- Carries a small rope clutch on the back of a calf cuff.
- Datum: the calf's axis and a level on it.
- Cuff: outer radius 61.5 mm from the level to 35 mm above, 64 mm at 65 mm above, and swelling to 65.6 mm at the back 35 mm below. Four M4 threads lie at ±48° from the back, 7 mm below and 42 mm above, in 10 mm seats 62.5 mm from the axis.
- Clutch back plate: 70 wide × 56 high × 2.5 mm, parallel to the axis, near face 65 mm behind it, centre 2 mm below the level. M3 holes at ±31 across, ±16 up.
- Screw heads 1.65 mm high stand on the plate's near face at ±31.5, ±24.5.
- The rope pulls straight down, 72.5 mm behind the axis and 9 mm to the right of it, seen from behind: 865 N, once.
- With the plate mounted, a press tool must reach two 15 mm bearings from the cuff side, at (-5, 5) and (18, -5.5) from the plate's centre.
- 20 a year.

The main load is 865 N downward along the plate. Four M3 screws in plastic should not carry that in shear, so the plate's lower edge stands on a 5 mm ledge. The press tool's window leaves the ledge's middle too limp to help, so the load goes to the 9 mm at each end. The rope runs 9 mm off the middle, and the nearer end takes 865 × 39.5 / 61 = 560 N. That is 560 / (9 × 2.5) = 25 MPa under the plate, and up to 560 × 3.25 / (10 × 5² / 6) = 44 MPa of bending where the ledge leaves its rib. Sintered PA12 breaks at about 48 MPa, so the ledge holds once, with little to spare. The pull acts 6.25 mm behind the plate's middle. That leaves 5.4 N m of tipping. The upper screws hold it against the lower posts, 32 mm below them: 5400 / (2 × 32) = 84 N for each upper screw.

Sintered PA12 makes ledge, posts and curved seat in one piece without tooling. The wall is 1.3 mm. Bands 3.8 mm thick lead from the posts to the M4 screws, where the load goes.

Four 9 mm posts stand 2 mm above a frame of ribs, so the 1.65 mm screw heads clear it. They hold M3 inserts.

A 52 × 51 mm window reaches down to the ledge and opens both bearings to the press tool. It leaves the ledge's middle as a span. That and the ledge's two ends are the places to watch in a proof load. The underside is recessed over the cuff's four seats.

The model, in build123d:

```python
"""Clutch saddle.

Origin midway between the ankle's hinges, x to the back, y across, z up.
CUFF leads from there to the brief's datum: the level on the calf's axis, which leans 6 degrees forward.
"""

import functools
import math
from build123d import *

SIDES = (-1, 1)
CLEAR = {3: 3.4, 4: 4.5, 5: 5.5, 6: 6.2}
INSERT_HOLE = {3: 4, 4: 5, 5: 6.4}
LONG_INSERT = 6
EDGE = 0.3  # room round the cuff's seats
CUFF = Pos(9, 0, 310) * Rot(0, -6, 0)  # the calf's axis
CUFF_R = 61.5
CUFF_ROWS = [(-250, -30, 48, 58.5), (-185, -24, 49, 58.5), (-125, -14, 54, 58.5), (-75, -3, 60, 60), (-35, 0, CUFF_R, CUFF_R),
             (0, 0, CUFF_R, CUFF_R), (35, 0, CUFF_R, CUFF_R), (65, 0, 64, 63)]  # height, centre, half depth, half width
CUFF_MOUTH = (2, 2.4, 3.5, 6, 6, 6, 6, 6)  # fullness of each row's front, where the cuff's sides run straight
CALF_T = 1.5
SADDLE_T = 1.3
SHELL_GAP = 0.1
SADDLE_OUTLINE, SADDLE_CORNER = [(90, 371), (8, 362), (27, 335), (31, 290), (90, 284)], 7
SADDLE_WINDOW = (52, 51)  # behind the clutch, down to the ledge; it lets the press's anvil reach both bearings
LEDGE_T = 5  # the clutch's back plate stands on this ledge, which takes the rope's pull off the screws
SADDLE_BAND, SADDLE_BAND_AT, SADDLE_BAND_T = (23, 68), (39, 15), 3.8  # from the posts to the screws
CUFF_SWELL = [(3, 64), (6.4, 68), (14, 64), (13.5, 51), (4.1, 45), (0, 0), (0, 0), (0, 0)]  # for each row: how far, and at what angle from the back it is full
PAD_D = 16
BOSS_D = 10
SADDLE_SCREWS, SADDLE_SCREW_R = [(48, -7), (48, 42)], 66.5
SADDLE_SEAT_R, SADDLE_SEAT_FLARE = 62.5, 2  # four bosses stand clear of the swell; they are flared, so that the saddle goes on from behind
CLUTCH_X, CLUTCH_Z = 67.5, -2  # the back plate's far face from the calf's axis, and its centre from the level
PLATE_H = 56
INNER_T = 2.5
GAP = 20
MOUNT_X = 31
MOUNT_Y = 16
POST_D, POST_L = 9, 2  # part of the saddle; the housing screws' heads just clear its ribs
HANG = (Align.CENTER, Align.CENTER, Align.MAX)


def polar(r, angle):
    return r * math.cos(math.radians(angle)), r * math.sin(math.radians(angle))


def cuff_plane(side, angle, z, r):
    """A seat on the cuff, at an angle from its back: Y up, Z outward."""
    out = Vector(*polar(1, side * angle), 0)
    return Plane(CUFF * Plane(out * r + Vector(0, 0, z), x_dir=Vector(0, 0, 1).cross(out), z_dir=out).location)


CLUTCH = CUFF * Plane((CLUTCH_X, 0, CLUTCH_Z), x_dir=(0, 1, 0), z_dir=(1, 0, 0)).location
MOUNTS = [(x * MOUNT_X, y * MOUNT_Y) for x in SIDES for y in SIDES]
POST_SEAT = -INNER_T


@functools.cache
def calf(inset, mouth=True, swell=False):
    """The cast of the calf, less an inset all round; with its mouth, it is squared off in front; with its swell, it is the cuff's outside."""
    with BuildPart() as cast:
        sections, count = [], 48 if swell else 24
        for (z, x, depth, width), full, (most, angle) in zip(CUFF_ROWS, CUFF_MOUTH, CUFF_SWELL):
            points = []
            for c, s in (polar(1, 180 + k * 360 / count) for k in range(count)):
                if mouth and c < 0:
                    s = math.copysign((1 - abs(c) ** full) ** (1 / full), s)
                rise = min(max(c, 0) / math.cos(math.radians(angle)), 1)
                grow = swell * most * rise ** 2 * (3 - 2 * rise) - inset
                points.append((CUFF * Pos(x + (depth + grow) * c, (width + grow) * s, z)).position)
            sections.append(Face(Wire([Edge.make_spline(points, periodic=True, parameters=list(range(count + 1)))])))
        loft(sections)
    return cast.part


def insert_hole(d, length):
    Cylinder(INSERT_HOLE[d] / 2, length, align=HANG, mode=Mode.SUBTRACT)


frame_w, top, bottom = 2 * MOUNT_X + BOSS_D, MOUNT_Y + BOSS_D / 2, -PLATE_H / 2 - LEDGE_T
with BuildPart() as bands:
    add(calf(-SHELL_GAP - SADDLE_BAND_T, swell=True))
    with BuildSketch(Plane(CLUTCH)):
        with Locations(*[(x * SADDLE_BAND_AT[0], SADDLE_BAND_AT[1]) for x in SIDES]):
            RectangleRounded(*SADDLE_BAND, SADDLE_CORNER)
    extrude(amount=-CUFF_R, mode=Mode.INTERSECT)
with BuildSketch(Plane(CLUTCH)) as window:
    with Locations((0, (SADDLE_WINDOW[1] - PLATE_H) / 2)):
        RectangleRounded(*SADDLE_WINDOW, BOSS_D / 2)
with BuildPart() as saddle:
    add(calf(-SHELL_GAP - SADDLE_T, swell=True))
    add(bands.part)
    with BuildSketch(Plane.XZ) as trim:
        Polygon(*SADDLE_OUTLINE, align=None)
        fillet(trim.vertices().sort_by(Axis.X)[:3], SADDLE_CORNER)
    extrude(amount=2 * CUFF_R, both=True, mode=Mode.INTERSECT)
    with BuildSketch(Plane(CLUTCH).offset(POST_SEAT - POST_L)):  # a frame of ribs under the posts
        with Locations((0, (top + bottom) / 2)):
            RectangleRounded(frame_w, top - bottom, LEDGE_T / 3)
    extrude(amount=-GAP)
    with BuildSketch(Plane(CLUTCH)):  # the ledge
        with Locations((0, bottom + LEDGE_T / 2)):
            RectangleRounded(frame_w, LEDGE_T, LEDGE_T / 3)
    extrude(amount=POST_SEAT - POST_L)
    with Locations(Plane(CLUTCH).offset(POST_SEAT)), Locations(*MOUNTS):
        Cylinder(POST_D / 2, POST_L, align=HANG)
    for side in SIDES:
        for angle, z in SADDLE_SCREWS:
            with Locations(cuff_plane(side, angle, z, SADDLE_SCREW_R)):
                Cone(PAD_D / 2, BOSS_D / 2, SADDLE_SCREW_R - CUFF_R, align=HANG)
                Hole(CLEAR[4] / 2, BOSS_D)
            with Locations(cuff_plane(side, angle, z, SADDLE_SEAT_R)):
                Cone(BOSS_D / 2 + SADDLE_SEAT_FLARE + EDGE, BOSS_D / 2 + EDGE, CALF_T, align=HANG, mode=Mode.SUBTRACT)
    add(calf(-SHELL_GAP, swell=True), mode=Mode.SUBTRACT)
    extrude(window.sketch, GAP, both=True, mode=Mode.SUBTRACT)
    with Locations(Plane(CLUTCH).offset(POST_SEAT)), Locations(*MOUNTS):
        insert_hole(3, LONG_INSERT + 1)

result = saddle.part
```
